- Holds a shock absorber and an adjustable fixed stop side by side, so that a swinging arm is slowed by one and then rests on the other.
- It lies on a flat seat with two holes, 34 mm and 13.5 mm, 45 mm apart. The seat reaches 28 mm in front of the absorber's axis and at least 62 mm behind it, and 31 mm to the open side.
- A wall stands 43 mm from the axis on the other side. At one end of the swing a shelf also stands out from the seat's face, 62 mm behind the axis.
- Absorber: M33 × 1.5 thread, 7.1 kN along its axis. A nut 10 mm high holds it under the 15 mm seat; at least 27 mm of its thread lies below the seat's face.
- Stop: M12 rod, 1.8 kN. Both are set to height on the machine.
- Used left and right, at both ends of the swing, in wet mist. 800 a year.

Both heights have to be set on the machine, so both threads belong in this block and the seat below needs only clearance holes. The absorber turns in the M33 × 1.5 thread to its height, and its nut then pulls block and seat together. The stop rod turns in an M12 thread and is locked on top.

At 22 mm the block gives the rod 1.8 diameters of thread. Spread over the absorber's thread, 7.1 kN is 7,100 / (π × 33 × 22) = 3 MPa.

The block is 84 × 56 mm, with 11.5 mm of steel on each side of the large thread, 7.5 mm in front of it and 22.5 mm between the two. It is symmetrical about the line through both holes and clears the wall by 15 mm and, ending 60 mm behind the absorber's axis, the shelf by 2 mm, so one piece fits all four places. S235 flat bar, milled with 4 mm corner radii, tapped and blackened, is enough at these stresses.

CAD program (build123d, mm):

```python
"""Absorber block."""

from build123d import *

M12 = (12, 1.75)
M33F = (33, 1.5)
BLOCK_L, BLOCK_W, BLOCK_T, BLOCK_FRONT, BLOCK_R = 84, 56, 22, 24, 4
STOP_AT = 45

with BuildPart() as block:
    with Locations((-BLOCK_FRONT, 0)):
        Box(BLOCK_L, BLOCK_W, BLOCK_T, align=(Align.MIN, Align.CENTER, Align.MIN))
    fillet(block.edges().filter_by(Axis.Z), BLOCK_R)
    Hole(M33F[0] / 2)
    with Locations((STOP_AT, 0)):
        Hole(M12[0] / 2)

result = block.part
```
